On this lifter the round steel handrail doubles as the vacuum manifold. Each connection to it needs a threaded port: five per lifter, 1,500 a year.

- Handrail: tube 25 mm in diameter with a 2 mm wall, with a 6 mm hole at each port. The port stands square to the tube, on its crown.
- Handrail post: at every port a tube 20 mm in diameter is welded to the handrail as well, a quarter turn round it from the port.
- Four ports take a ball valve with a G1/4 male thread 9 mm long; one takes a tube fitting with 6 mm of the same thread.
- Joint to the handrail: permanent, and tight at -85 kPa.
- Air passage: 6 mm.
- It must withstand a spanner on the valve, and outdoor use under paint.

The boss is welded to a mild steel tube, so it is S235 as well, turned from 20 mm bar. Around the G1/4 thread that leaves 3.4 mm of wall.

The foot is a 14 mm neck, coped to the 12.5 mm radius of the handrail. It therefore sits without a gap, and a vacuum-tight weld can run all round it. A full 20 mm foot would wrap 5 mm down the tube's sides, against about 2 mm for the neck, and would run 2.5 mm into the tip of a handrail post that is coped to its full width.

Even the neck would stand only 0.6 mm from such a tip, and a weld bead with 3 mm legs does not fit between them. The bosses are therefore welded on before the handrail meets its posts, and the posts' designer is asked to cut back both tips of each post's coped end by 3 mm. A tube sawn to 39.5 mm instead of 44 mm does this without a further cut, and also suits the one post that has a port on either side. It ends 10.5 mm from the handrail's axis, where the bead reaches 10 mm at most. The post's own weld then fills what is left of the gap. Above the neck a 45 degree cone widens to the body, which keeps the weld open to the torch.

The port is tapped 11 mm deep, 2 mm more than the longest thread needs, and drilled to 14 mm. A 6 mm bore continues to the handrail. The body ends 22 mm above the crown, with a 1 mm chamfer.

Neck and port are turned first, and the cope is cut last.

CAD program (build123d, mm):

```python
"""Port boss. z = 0 is the handrail's crown, which runs along Y."""

import math
from build123d import *

RING_D = 25
BOSS_D, BOSS_LENGTH, BOSS_BORE = 20, 22, 6
BOSS_NECK, BOSS_NECK_LENGTH, BOSS_COPE = 14, 4, 2.5  # the neck is coped to the handrail, and lies under its weld
G4 = (13.16, 1.337, 11.8)
BOSS_TAP = (11, 14)


def outline(corners, plane=Plane.XY):
    """A closed outline through corners (x, y) or (x, y, radius)."""
    with BuildSketch(plane) as sketch:
        with BuildLine():
            FilletPolyline(*[c[:2] for c in corners], radius=[c[2] if len(c) > 2 else 0 for c in corners], close=True)
        make_face()
    return sketch.sketch


def half_section(corners):
    """Corners (radius, z), to be revolved about Z."""
    return outline(corners, Plane.XZ)


def tapped_hole(thread, tapped, drilled, point=140):
    """What drill and tap take out below z = 0."""
    major, _, core = thread
    with BuildPart() as hole:
        revolve(half_section([(0, 0), (major / 2, 0), (major / 2, -tapped), (core / 2, -tapped), (core / 2, -drilled), (0, -drilled - core / 2 / math.tan(math.radians(point / 2)))]), Axis.Z)
    return hole.part


PORT_BOSS_FOOT = [(BOSS_NECK / 2, -BOSS_COPE), (BOSS_NECK / 2, BOSS_NECK_LENGTH), (BOSS_D / 2, BOSS_NECK_LENGTH + (BOSS_D - BOSS_NECK) / 2)]


def make_boss(foot):
    r = BOSS_D / 2
    with BuildPart() as boss:
        revolve(half_section([(0, foot[0][1]), *foot, (r, BOSS_LENGTH - 1), (r - 1, BOSS_LENGTH), (0, BOSS_LENGTH)]), Axis.Z)
        Hole(BOSS_BORE / 2)
        with Locations((0, 0, BOSS_LENGTH)):
            add(tapped_hole(G4, *BOSS_TAP), mode=Mode.SUBTRACT)
    return boss.part


with BuildPart() as boss:
    add(make_boss(PORT_BOSS_FOOT))
    with Locations(Plane.XZ.shift_origin((0, 0, -RING_D / 2))):
        Hole(RING_D / 2)

result = boss.part
```
